A brake caliper's housing slides on two pins as its pads wear; this one locates it. Distances run along the pin from the housing ear's flat face.
- Ear: clamped to the pin by an M8 bolt that reaches 13 mm into it, at 30 N m. A spanner must hold the pin meanwhile.
- Carrier: blind, greased bore, 10 mm across and 43 mm deep. Its mouth is 23 mm from the ear with new pads. The ear moves up to 10 mm away with wear, or 2 mm closer.
- Play in the bore: 0.05 to 0.2 mm.
- Rubber boot: its bead has a 12.2 mm bore and lies from 6.5 to 9.9 mm.
- Trapped air or grease must not hold the pin back.
- Salt spray outside the boot; 200,000 a year.

The pin has two jobs that want different diameters: a bolted end and a sliding end. The M8 hole sits in a 14.5 mm neck, since a shank that fits the 10 mm bore would leave under 1 mm of wall around the thread. The neck ends at 21 mm, where it meets the bore's mouth when the ear is pushed 2 mm closer.

The shank is ground to 9.9 mm for 0.1 mm of play. At 62 mm overall it has 39 mm in the bore with new pads and 29 mm with worn ones. Two flats, 9.3 mm apart, let air and grease pass.

A head 18 mm across flats takes the spanner, and a 12.9 mm groove behind it holds the boot's bead. The pin is cold headed from 23MnB4, which suits the volume, then tempered, ground and zinc plated.

CAD program (CadQuery, mm):

```python
"""Guide pin."""

import math
import cadquery as cq

PIN_D, PIN_L, PIN_AF, PIN_HEAD, PIN_NECK_D, PIN_NECK = 9.9, 62, 18, 6.5, 14.5, 21
PIN_GROOVE = (12.9, -10, 3.5)  # takes the boot's bead
PIN_FLATS = 9.3
PIN_THREAD, PIN_DRILL = 15, 17.5  # M8


def drilled(*steps, point=118):
    """A hole down from the top face, as (diameter, depth) steps; the last ends in the drill's point."""
    profile, top = [(0, 0)], 0
    for d, depth in steps:
        profile += [(d / 2, top), (d / 2, -depth)]
        top = -depth
    profile.append((0, top - d / 2 / math.tan(math.radians(point / 2))))
    return cq.Workplane("XZ").polyline(profile).close().revolve(360, (0, 0, 0), (0, 1, 0))


head = cq.Workplane("XY").polygon(6, PIN_AF / math.cos(math.radians(30))).extrude(-PIN_HEAD)

groove_d, groove_start, groove_height = PIN_GROOVE
groove = (
    cq.Workplane("XY")
    .workplane(offset=groove_start)
    .circle(10)
    .circle(groove_d / 2)
    .extrude(groove_height)
)
neck = (
    cq.Workplane("XY")
    .workplane(offset=-PIN_HEAD)
    .circle(PIN_NECK_D / 2)
    .extrude(PIN_HEAD - PIN_NECK)
    .faces("<Z")
    .edges()
    .fillet(0.5)
    .cut(groove)
)

flats = (
    cq.Workplane("XY")
    .workplane(offset=-PIN_NECK)
    .rect(2 * PIN_D, PIN_FLATS)
    .extrude(PIN_NECK - PIN_L)
)
shank = (
    cq.Workplane("XY")
    .workplane(offset=-PIN_NECK)
    .circle(PIN_D / 2)
    .extrude(PIN_NECK - PIN_L)
    .faces("<Z")
    .edges()
    .chamfer(1)
    .intersect(flats)
)

result = head.union(neck).union(shank).cut(drilled((8, PIN_THREAD), (6.8, PIN_DRILL)))
```
